- A cable gland needs a part that closes on the sheath when squeezed lengthwise, and opens again when released.
- It sits in a smooth bore of 16.5 mm, on a flat seat with a 12 mm hole and a 0.5 mm corner radius. The bore is smooth for 10 mm from the seat; a thread begins beyond it.
- A flat ring, 16.2 mm outside and 12 mm inside, presses from the other end. It can come to 5.55 mm from the seat. When first tightened it squeezes the part by 1 mm.
- Cables of 9 to 11.5 mm pass straight through.
- For thinner cables a rubber insert, 11.6 mm outside and 8 mm long, snaps in at mid-length. It has two round beads of 0.8 mm radius, 4 mm apart, standing 0.4 mm proud.
- It must hold 30 bar, from -40 to +100 °C.
- 10,000 a year.

Silicone of 60 Shore A stays elastic over the whole temperature range. The part is a compression-moulded sleeve.

The outside is 16.4 mm, a light slip fit in the bore. The 11.6 mm bore clears the thickest cable by 0.1 mm in diameter and fits the insert. At 11 mm long, the sleeve lies wholly in the smooth bore after the first 1 mm of squeeze.

That length also gives enough rubber. The sleeve holds about 1,095 mm³. Round a 9 mm cable the room has a section of 150 mm², so it is full at 7.3 mm, well before the ring's limit of 5.55 mm.

A groove 0.5 mm deep round the outside weakens the middle, so the wall swells inward. Two inner grooves take the insert's beads; at 0.4 mm deep they strip off the core with about 7% stretch. All end edges are rounded by 0.5 mm, which suits the seat's corner.

CAD program (CadQuery, mm):

```python
"""Seal. Squeezed lengthwise, the sleeve swells inward from its groove and grips the cable."""

import cadquery as cq

CHAMBER_D = 16.5
SEAL_D, SEAL_L, SEAL_EDGE_R = CHAMBER_D - 0.1, 11, 0.5
SEAL_BORE = 11.6  # for cables of 9 to 11.5
GROOVE_R, GROOVE_DEPTH = 0.8, 0.5
BEAD_R, BEAD_H, BEAD_SPACING = 0.8, 0.4, 4


def beads(middle):
    """The two round beads that key the insert into the seal's bore, about height middle."""
    r = SEAL_BORE / 2 + BEAD_H - BEAD_R
    return (
        cq.Workplane("XZ")
        .pushPoints([(r, middle - BEAD_SPACING / 2), (r, middle + BEAD_SPACING / 2)])
        .circle(BEAD_R)
        .revolve(360, (0, 0, 0), (0, 1, 0))
    )


groove = (
    cq.Workplane("XZ")
    .center(0, SEAL_L / 2)
    .moveTo(SEAL_D / 2 - GROOVE_DEPTH + GROOVE_R, 0)
    .circle(GROOVE_R)
    .revolve(360, (0, 0, 0), (0, 1, 0))
)

seal = (
    cq.Workplane("XY")
    .circle(SEAL_D / 2)
    .circle(SEAL_BORE / 2)
    .extrude(SEAL_L)
    .edges("%CIRCLE")
    .fillet(SEAL_EDGE_R)
    .cut(groove)
    .cut(beads(SEAL_L / 2))
)

result = seal
```
